Background: a cleaning robot hangs on a solar array's upper edge by driven rollers. This piece joins a roller's rubber tyre to its shaft, which enters from above.

Heights from the glass plane, on the upright axis:

- Tyre: 60 mm outside, 50.1 mm bore, from 0 to −28, bonded on.
- Fixed bearing carrier inside the roller: 36 mm diameter, down to −22.
- Shaft: 11.96 mm diameter from −24 to −42, with a 16 mm shoulder above −24 and a 3 mm cross hole at −36.
- Load: 170 N sideways at −14, and 4 N m of torque, at which the tyre slips.
- Room below: to −70.
- Rain and dust fall in from above and must not collect.
- Volume: 400 a year.

The tyre has to run round the bearing carrier, while the shaft can only be reached below it. That makes the piece a cup with a boss underneath. It is turned from 6061-T6 bar in two chuckings.

The 39 mm bore clears the carrier by 1.5 mm all round, and the floor at −24 clears its end by 2 mm. The rim is 50 mm outside, so its wall is 5.5 mm. A 54 mm flange under the rim supports the tyre's lower edge as it is bonded.

The load lies above the boss and tilts it, so the 12 mm bore grips 18 mm of shaft. A 3 mm cross pin carries the torque: 4 N m across 12 mm is 333 N at each shear plane, about 77 MPa in a slotted spring pin. Four 4 mm holes through the floor, on a 34 mm circle, let water and dust out.

CAD program (CadQuery, mm):

```python
"""Roller bell."""

import cadquery as cq

BREAK = 0.5  # lead-in chamfer
ROLLER_BEARING = (12, 28, 8)
SMALL_PIN_D = 3
ROLLER_W = 28
BELL_D, BELL_BORE, BELL_FLOOR, BELL_FLANGE, BELL_BOSS, BELL_END, BELL_PIN = 50, 39, 24, 54, 22, 42, 36
DRAIN_D, DRAIN_PCD = 4, 34

bell = (
    cq.Workplane("XY")
    .circle(BELL_D / 2)
    .extrude(-ROLLER_W)
    .faces("<Z")
    .workplane()
    .circle(BELL_FLANGE / 2)
    .extrude(2)
    .faces("<Z")
    .workplane()
    .circle(BELL_BOSS / 2)
    .extrude(BELL_END - ROLLER_W - 2)
    .faces(">Z")
    .workplane()
    .hole(BELL_BORE, BELL_FLOOR)
    .faces(">Z")
    .workplane(offset=-BELL_FLOOR)
    .cskHole(ROLLER_BEARING[0], ROLLER_BEARING[0] + 2 * BREAK, 90)
)
bell = bell.faces("<Z or >Z").edges().chamfer(BREAK)
bell = bell.edges("%CIRCLE").edges(cq.selectors.RadiusNthSelector(-1)).chamfer(BREAK)

pin_hole = (
    cq.Workplane("YZ")
    .center(0, -BELL_PIN)
    .circle(SMALL_PIN_D / 2)
    .extrude(BELL_BOSS, both=True)
)
drains = (
    cq.Workplane("XY")
    .polarArray(DRAIN_PCD / 2, 45, 360, 4)
    .circle(DRAIN_D / 2)
    .extrude(-BELL_END)
)  # rain and dust leave by the floor

result = bell.cut(pin_hole).cut(drains)
```
